A pole-top fuse cutout has its upper spring contact on a 35 mm wide steel arm. This part roofs that contact and helps a worker on the ground to steer the fuse carrier into it.

Distances are from the centre of the arm's one 9 mm hole; forwards is away from the insulator.
- It sits on two flat contact springs, 1.8 mm thick together, on the arm. Behind 14 mm the lower spring curves upwards.
- The springs are 35 mm wide at the root. The contact reaches 121 mm forwards, and its tip rises almost to the plane of the hood's seat as the carrier snaps in.
- The carrier's nose, 35 mm wide, comes in from the front, up to 20 mm off centre. Lead it inwards; guides on the spring finish the centring.
- Shut, the nose pushes the springs up with 42 N, 89 mm forwards. The hood must hold down their roots.
- Keep rain off the contact, outdoors for the cutout's life.
- 30,000 a year, at low cost.

Roof and hold-down can be one piece of sheet, so I stamp the hood from 1.5 mm S355 and zinc-coat it.

The roof runs 132 mm forwards of the bolt, 11 mm past the contact, and widens from 39 to 58 mm. Its sides are bent down 50 degrees as wings that deepen towards the front, where their lower edges stand about 105 mm apart. The wings can't lead in a nose that is 20 mm off centre, as they must stand outside the spring's guides, which rise as the carrier snaps in. The nose reaches the guides' tips 120 mm forwards and 19 mm below the roof; there the wings are 89 mm apart and let it pass (89 - 35) / 2 = 27 mm off centre. So the guides must lead it in from the full 20 mm. As drawn, they are 28 mm long: their tips are 68.5 mm apart and catch it only within 17 mm, so a nose 20 mm off lands on a guide's edge. I therefore ask the spring's designer for guides 36 mm long at their flare of 30 degrees: their tips stand 76.5 mm apart and catch a nose up to 20.8 mm off. The spring must have them before the hood is made.

The roof's front is 58 mm wide to suit these guides, which clear the wings by about 2 mm as the carrier snaps in. A front of 54 mm would leave them 1 mm, and the 9 mm holes of hood and spring can use that up, with 0.5 mm of play each on the M8 bolt.

The wings also stiffen the roof. The springs pry with 42 N x 89 mm = 3.7 N m. If a flat sheet bore all of that at the bolt, where 31 mm of width is left beside the hole, it would see about 320 MPa, close to yield. With the wings as webs the section is far deeper.

A lip 8 mm long, bent down 35 degrees across the front, makes water drip ahead of the contact. The wings' front corners are well rounded.

The part in FreeCAD (millimetres):

```python
"""Hood. x runs forwards from the insulator's axis, 60 mm behind the centre of the bolt hole; z runs up from the hood's seat."""

import math

import FreeCAD as App
import Part
from FreeCAD import Vector

m8_hole = 9
arm_bolt_x = 60
hood_t, hood_r, hood_x0, hood_x1, hood_w0, hood_w1 = 1.5, 1.5, 51, 192, 39, 58  # so wide in front, the wings clear the spring's guides, 36 long, as they rise
hood_wing_angle, hood_wing_h0, hood_wing_h1, drip_angle, drip_h = 50, 13, 42, 35, 8


def outline(*corners):
    """A face through corners (x, y, radius)."""
    points = [Vector(x, y, 0) for x, y, r in corners]
    arcs = []
    for i, p in enumerate(points):
        r = corners[i][2]
        u = (points[i - 1] - p).normalize()
        v = (points[(i + 1) % len(points)] - p).normalize()
        half = u.getAngle(v) / 2
        cut = r / math.tan(half)
        middle = p + (u + v).normalize() * (r / math.sin(half) - r)
        arcs.append((p + u * cut, middle, p + v * cut))
    edges = []
    for i, (start, middle, end) in enumerate(arcs):
        if corners[i][2] > 0:
            edges.append(Part.Arc(start, middle, end).toShape())
        edges.append(Part.LineSegment(end, arcs[(i + 1) % len(arcs)][0]).toShape())
    return Part.Face(Part.Wire(edges))


def flange(start, end, toward, t, r, angle, shape):
    """A flange on a sheet's edge from start to end; its shape has x along that edge."""
    length = (end - start).Length
    x_dir = (end - start).normalize()
    edge = App.Placement(start, App.Rotation(x_dir, toward.cross(x_dir), toward, "ZXY"))
    axis, along = Vector(0, 0, r), Vector(1, 0, 0)
    section = Part.Face(Part.makePolygon([
        Vector(0, 0, -t), Vector(length, 0, -t), Vector(length, 0, 0), Vector(0, 0, 0), Vector(0, 0, -t),
    ]))
    bend = section.revolve(axis, along, angle)
    sheet = shape.extrude(Vector(0, 0, -t)).rotated(axis, along, angle)
    return bend.fuse(sheet).transformed(edge.toMatrix())


rear, front, down = Vector(hood_x0, -hood_w0 / 2, 0), Vector(hood_x1, -hood_w1 / 2, 0), Vector(0, 0, -1)
rear_2, front_2 = Vector(hood_x0, hood_w0 / 2, 0), Vector(hood_x1, hood_w1 / 2, 0)
wing_l, drip_w = (front - rear).Length, hood_w1 - 4

plate = Part.Face(Part.makePolygon([rear, front, front_2, rear_2, rear])).extrude(Vector(0, 0, hood_t))
plate = plate.cut(Part.makeCylinder(m8_hole / 2, hood_t + 2, Vector(arm_bolt_x, 0, -1)))

wing = outline((0, 0, 0), (wing_l, 0, 0), (wing_l, hood_wing_h1, 18), (0, hood_wing_h0, 2))
wing = flange(rear, front, down, hood_t, hood_r, hood_wing_angle, wing)
wing_2 = outline((0, 0, 0), (wing_l, 0, 0), (wing_l, hood_wing_h0, 2), (0, hood_wing_h1, 18))
wing_2 = flange(front_2, rear_2, down, hood_t, hood_r, hood_wing_angle, wing_2)

drip = outline((0, 0, 0), (drip_w, 0, 0), (drip_w, drip_h, 1.5), (0, drip_h, 1.5))
drip = flange(Vector(hood_x1, -drip_w / 2, 0), Vector(hood_x1, drip_w / 2, 0), down, hood_t, hood_r, drip_angle, drip)

result = plate.multiFuse([wing, wing_2, drip]).removeSplitter()
Part.show(result)
```
